Background: a 4.3 kg gripper tool hangs on a robot's flange. This part is the first piece of the tool. Datum: the centre of the flange's face, x pointing away from the robot, z up.

Requirements:
- Flange to ISO 9409-1-31.5-4-M5: 40 mm h8 spigot, four M5 on 31.5 mm at 45°, a 5 mm pin at z 15.75.
- A spacer block is bolted on at x 10. It covers y ±48 and z 24 to 66, with its upper corners clipped by 9 mm, and is open right through over y ±42 and z 37 to 52. Six M4 screws at y -36, 0 and 36, z 31 and 58, reach back to x 4.5.
- The flange screws must stay reachable with the tool's housing closed; that starts at z 18.
- Bending up to 40 N m in any direction.
- Low mass, as the wrist carries it.
- 500 a year.

The tool sits above the flange's axis, so this plate has to carry the load upward while leaving the four flange screws open below. It is 10 mm thick, milled from 6061 on both faces.

A 46 mm collar reaches 6 mm back over the flange's spigot and centres the tool, with a 3 mm wall round the 40 mm bore. The 5 mm pin fixes the angle. The M5 heads bear on the front face, at most 15.4 mm above the axis, so a key reaches them under the housing.

Between collar and spacer the plate bends. If only the collar's 46 mm of width carried 40 N m, the stress would be 40,000 / (46 × 10² / 6) = 52 MPa, well below the yield of 6061-T6.

Higher up, the plate is bolted to the spacer above and below the spacer's opening, and a pocket 84 by 15 mm and 7 mm deep takes out mass in line with that opening. The spacer doesn't back the plate there, but the 3 mm floor and the two 6 mm sides have a section modulus of 296 mm³: if they alone carried 40 N m of forward tilt, the stress would be 40,000 / 296 = 135 MPa, still below the yield. The six M4 screws have 5.5 mm of thread. The plate is painted, with its fits masked.

The part in build123d (millimetres):

```python
"""Tool adapter."""

import math
from collections import namedtuple
from build123d import *

LEAD_IN = 0.5
PITCH = {2: 0.4, 2.5: 0.45, 3: 0.5, 4: 0.7, 5: 0.8, 6: 1, 8: 1.25}
CLEARANCE = {2: 2.4, 2.5: 2.9, 3: 3.4, 4: 4.5, 5: 5.5, 6: 6.6, 8: 9}
COUNTERBORE = {2: 4.4, 2.5: 5.2, 3: 6.5, 4: 7.8, 5: 9.5, 6: 11, 8: 14}
CAP, BUTTON, COLLARED, SUNK = "ISO4762", "ISO7380", "ISO 7380-2", "ISO10642"
HEAD = {CAP: {2: 3.8, 2.5: 4.5, 3: 5.5, 4: 7, 5: 8.5, 6: 10, 8: 13}, BUTTON: {3: 5.7, 4: 7.6}, COLLARED: {3: 6.9, 4: 9.4}, SUNK: {3: 6.72}}
Screws = namedtuple("Screws", "kind d length axis spots seat way")
Pins = namedtuple("Pins", "d length axis spots start")


def polar(r, degrees, centre=(0, 0)):
    return centre[0] + r * math.cos(math.radians(degrees)), centre[1] + r * math.sin(math.radians(degrees))


def ring(pcd, count, start=0):
    return tuple(polar(pcd / 2, start + 360 * k / count) for k in range(count))


def grid(us, vs):
    return tuple((u, v) for u in us for v in vs)


def pair(half, middle=0):
    return middle - half, middle + half


def rect(us, vs, r=0):
    """Corners (u, v, radius) of a rectangle."""
    return (us[0], vs[0], r), (us[1], vs[0], r), (us[1], vs[1], r), (us[0], vs[1], r)


def symmetric(*right):
    """Corners of an outline from those of its right half, listed upward."""
    return (*right, *((-u, *rest) for u, *rest in reversed(right) if u))


FLANGE_D = 40
FLANGE_PCD = 31.5
ADAPTER_HALF = 48
ADAPTER_T = 10
ADAPTER_COLLAR = (46, 6)
TOOL_CLIP = 9
HOUSING_X = (37, 259)
HOUSING_Z = (18, 66)
ADAPTER_SCREWS = Screws(CAP, 5, 16, "x", ring(FLANGE_PCD, 4, 45), ADAPTER_T, -1)
FLANGE_PIN = Pins(5, 10, "x", ((0, FLANGE_PCD / 2),), -5)
SPACER_SCREWS = Screws(CAP, 4, 30, "x", grid((-36, 0, 36), (31, 58)), HOUSING_X[0] - 2.5, -1)
WAY = {"x": Vector(1, 0, 0), "y": Vector(0, 1, 0), "z": Vector(0, 0, 1)}
HERE = Location()


def point(axis, u, v, h):
    """The point h along an axis, with (u, v) on the other two in their order."""
    return Vector({"x": (h, u, v), "y": (u, h, v), "z": (u, v, h)}[axis])


def frame(origin, z, x=None):
    return Location(Plane(origin, x_dir=x, z_dir=z))


ALONG_X = frame((0, 0, 0), (1, 0, 0), (0, 1, 0))
UP = (Align.CENTER, Align.CENTER, Align.MIN)


def outline(axis, corners, h, inset=0):
    """A sketch across an axis at h, through counter-clockwise corners (u, v) or (u, v, radius), moved in by inset."""
    spots, turns = [Vector(c[0], c[1]) for c in corners], []
    for k, corner in enumerate(corners):
        come, go = (spots[k] - spots[k - 1]).normalized(), (spots[(k + 1) % len(spots)] - spots[k]).normalized()
        angle = math.atan2(come.cross(go).Z, come.dot(go))
        inward = Vector(-(come + go).Y, (come + go).X).normalized()
        tip = spots[k] + inward * (inset / math.cos(angle / 2))
        r = max(corner[2] - math.copysign(1, angle) * inset, 1) if len(corner) > 2 and corner[2] else 0
        leg = r * abs(math.tan(angle / 2))
        middle = tip + inward * math.copysign(r / math.cos(angle / 2) - r, angle)
        turns.append([point(axis, p.X, p.Y, h) for p in (tip - come * leg, middle, tip + go * leg)])
    edges = []
    for k, (start, middle, end) in enumerate(turns):
        last = turns[k - 1][2]
        if (start - last).length > 1e-5:
            edges.append(Edge.make_line(last, start))
        if (end - start).length > 1e-5:
            edges.append(Edge.make_three_point_arc(start, middle, end))
    return Face(Wire(edges))


def boss(axis, corners, a, b, inset=0, mode=Mode.ADD):
    extrude(outline(axis, corners, min(a, b), inset), amount=abs(b - a), dir=WAY[axis], mode=mode)


def pocket(axis, corners, a, b, inset=0):
    boss(axis, corners, a, b, inset, Mode.SUBTRACT)


def posts(axis, spots, d, a, b, at=HERE, mode=Mode.ADD):
    with Locations(*[at * frame(point(axis, u, v, min(a, b)), WAY[axis]) for u, v in spots]):
        Cylinder(d / 2, abs(b - a), align=UP, mode=mode)


def holes(axis, spots, d, a, b, at=HERE):
    posts(axis, spots, d, a, b, at, Mode.SUBTRACT)


def chamfered(profile):
    """Points (r, z) of a turned profile that is given as (diameter, z) or (diameter, z, chamfer)."""
    spots, points = [Vector(p[0] / 2, p[1]) for p in profile], []
    for k, corner in enumerate(profile):
        near = (spots[k - 1], spots[(k + 1) % len(spots)])
        points += [spots[k] + (p - spots[k]).normalized() * corner[2] for p in near] if len(corner) > 2 else [spots[k]]
    return [(p.X, p.Y) for p in points]


def turned(profile, at=HERE, mode=Mode.ADD):
    revolve(at * outline("y", chamfered(profile), 0), Axis.Z.located(at), mode=mode)


def seat(d, mouth, floor, at=HERE):
    """A bored seat along z, with its lead-in."""
    way = math.copysign(1, floor - mouth)
    turned([(0, mouth), (d + 2 * LEAD_IN, mouth), (d, mouth + way * LEAD_IN), (d, floor), (0, floor)], at, Mode.SUBTRACT)


def thread_end(screws):
    return screws.seat + screws.way * (screws.length + 1.6 * PITCH[screws.d])


def tapped(screws, face, through=None, at=HERE):
    """Threads for a set of screws, from a face: blind, with the drill's run-out, or right through."""
    end = thread_end(screws) if through is None else through
    holes(screws.axis, screws.spots, screws.d, face, end, at)
    if through is None:
        holes(screws.axis, screws.spots, screws.d - PITCH[screws.d], end, end + screws.way * 1.6 * PITCH[screws.d], at)


def cleared(screws, to, sunk_from=None, at=HERE):
    """Clearance holes from under the heads, counterbored or countersunk where the heads are let in."""
    holes(screws.axis, screws.spots, CLEARANCE[screws.d], screws.seat, to, at)
    if sunk_from is not None:
        holes(screws.axis, screws.spots, COUNTERBORE[screws.d], sunk_from, screws.seat, at)
    if screws.kind == SUNK:
        head = HEAD[SUNK][screws.d]
        for place in screw_places(screws, at):
            turned([(0, 0), (head, 0), (0, -head / 2)], place, Mode.SUBTRACT)


def reamed(pins, a, b, at=HERE):
    holes(pins.axis, pins.spots, pins.d, a, b, at)


def screw_places(screws, at=HERE):
    return [at * frame(point(screws.axis, u, v, screws.seat), WAY[screws.axis] * -screws.way) for u, v in screws.spots]


CENTRE = ((0, 0),)

r, top = ADAPTER_COLLAR[0] / 2, HOUSING_Z[1]
with BuildPart() as adapter:
    boss("x", symmetric((0, -2), (ADAPTER_HALF, 4), (ADAPTER_HALF, top - TOOL_CLIP), (ADAPTER_HALF - TOOL_CLIP, top)), 0, ADAPTER_T)
    posts("x", CENTRE, 2 * r, 0, ADAPTER_T)
    fillet([edge for edge in adapter.edges().filter_by(Axis.X) if abs(abs(edge.center().Y) - r) < 1 and edge.center().Z > 0.1], 5)
    posts("x", CENTRE, 2 * r, -ADAPTER_COLLAR[1], 0)
    seat(FLANGE_D, -ADAPTER_COLLAR[1], 0, ALONG_X)  # on the ISO 9409-1 spigot
    cleared(ADAPTER_SCREWS, 0)
    reamed(FLANGE_PIN, 0, ADAPTER_T)
    tapped(SPACER_SCREWS, ADAPTER_T)
    pocket("x", rect(pair(42), (37, 52), 7), 3, ADAPTER_T)

result = adapter.part
```
